A drone's arm is a 40 mm carbon tube, held at its root between two hub plates 68 mm apart. This part sits on one plate and, with a second on the other, grips the tube.

Datum: the middle of the face on the lower plate, x outward, z away from the plate.
- The tube's axis passes 34 mm over the datum and rises 10 degrees toward +x.
- The tube has a 4.1 mm hole on the side facing the plate, 25.9 mm outward along its axis from that point, for a 4 mm spring pin.
- Plate holes: 4.5 mm at x ±30.5, y ±14.5; 4.1 mm at x −30.5, y 0, for a fitted screw with a 4 mm shoulder and M3 thread; 5.5 mm for a key at x −30, y ±24.5.
- Upper plate and the tube's upper side: the same holes, turned half round about y (4.2 mm for the fitted screw).
- Load: 150 N across the tube, 687 mm out (103 N·m).
- The gripped root must slide out between the plates.
- Outdoor use; 300 a year.

103 N·m on a thin tube calls for a stiff, accurate seat, so I mill the saddle from 6061. The piece is 72 × 58 mm, with a 50 mm square window that leaves two 11 mm end walls. These carry the tube in a 40.04 mm seat, on lands 61 mm apart.

The split lies along the sloping axis, with 0.5 mm taken off, so two saddles meet with a 1 mm gap and clamp the tube. Plain holes at x −30 and tapped M4 holes at x +30 make one piece serve both plates: turned over, its plain holes face the other's threads. The moment puts about 103,000 / 60 / 2 = 860 N on a bolt. Notches 7 mm high take the bolt heads, under the key holes.

The end walls also hold the M4 threads for the plate, the fitted screw's seat and the spring pin. A 0.5 mm chamfer round the plate face helps the root slide in.

The part in build123d (millimetres):

```python
"""Root saddle. Half of an arm root. The same piece, turned over, is the other half: its plain holes then face the tapped ones"""

import math
from build123d import *

DIHEDRAL = 10
TUBE_D = 40
SEAT_D = TUBE_D + 0.04
ARM_DOWEL_S = 164
M4_CLEAR = 4.5
CLAMP_GAP = 1
SIN, COS, TAN = (f(math.radians(DIHEDRAL)) for f in (math.sin, math.cos, math.tan))
HUB_GAP = 68
SADDLE_R = 136
SADDLE_L, SADDLE_W, SADDLE_CORNER, SADDLE_WINDOW = 72, 58, 4, 50
SADDLE_PORTS, SADDLE_PORT_D = [(-11, 14), (11, 17)], 16
SADDLE_BOLT_X, SADDLE_BOLT_Y, SADDLE_THREAD, SADDLE_TAP_DRILL = 30, 24.5, 9, 11.2
SADDLE_NOTCHES, SADDLE_NOTCH_D, SADDLE_NOTCH_H = [(-32.5, -27.5), (-32.5, 27.5)], 16, 7  # for the bolts' heads
SADDLE_END_X = 30.5
SADDLE_LEAD_IN = 0.5
PEG_SEAT = 2.5
SADDLE_SCREWS, SADDLE_PEG = [(x, y) for x in (-SADDLE_END_X, SADDLE_END_X) for y in (-14.5, 14.5)], (-SADDLE_END_X, 0)
SADDLE_CLEAR, SADDLE_TAPPED = ([(x, s * SADDLE_BOLT_Y) for s in (-1, 1)] for x in (-SADDLE_BOLT_X, SADDLE_BOLT_X))
SADDLE_HIGH = HUB_GAP / 2 + SADDLE_BOLT_X * TAN - CLAMP_GAP / 2 / COS  # the split, at the tapped holes
DOWEL_D = 4
DOWEL_FOOT = 28
SADDLE_AXIS = Pos(0, 0, HUB_GAP / 2) * Rot(0, -DIHEDRAL, 0)  # the arm's axis over a saddle, along x
SADDLE_DOWEL_X = ARM_DOWEL_S - SADDLE_R / COS

with BuildPart() as saddle:
    with BuildSketch():
        RectangleRounded(SADDLE_L, SADDLE_W, SADDLE_CORNER)
        RectangleRounded(SADDLE_WINDOW, SADDLE_WINDOW, 9, mode=Mode.SUBTRACT)
    extrude(amount=HUB_GAP)
    chamfer(saddle.faces().sort_by(Axis.Z)[0].outer_wire().edges(), SADDLE_LEAD_IN)  # an arm slides in between the plates
    split(bisect_by=Plane(SADDLE_AXIS).offset(-CLAMP_GAP / 2), keep=Keep.BOTTOM)
    with Locations(SADDLE_AXIS * Rot(0, 90, 0)):
        Cylinder(SEAT_D / 2, 2 * SADDLE_L, mode=Mode.SUBTRACT)
    with Locations(*SADDLE_CLEAR):
        Hole(M4_CLEAR / 2)
    with Locations(SADDLE_PEG):
        Hole(DOWEL_D / 2, PEG_SEAT)
        Hole(1.5)
    with Locations(*SADDLE_NOTCHES):
        Hole(SADDLE_NOTCH_D / 2, SADDLE_NOTCH_H)
    with Locations(*SADDLE_SCREWS, *[(x, y, SADDLE_HIGH) for x, y in SADDLE_TAPPED]):
        Hole(2, SADDLE_THREAD)
        Hole(1.65, SADDLE_TAP_DRILL)
    with Locations(SADDLE_AXIS * Pos(SADDLE_DOWEL_X, 0, 0)):
        Hole(DOWEL_D / 2, DOWEL_FOOT)
        Hole(DOWEL_D / 2 - 0.1, DOWEL_FOOT + 2)
    with Locations(*[Pos(x, 0, z) * Rot(90, 0, 0) for x, z in SADDLE_PORTS]):
        Hole(SADDLE_PORT_D / 2)

result = saddle.part
```
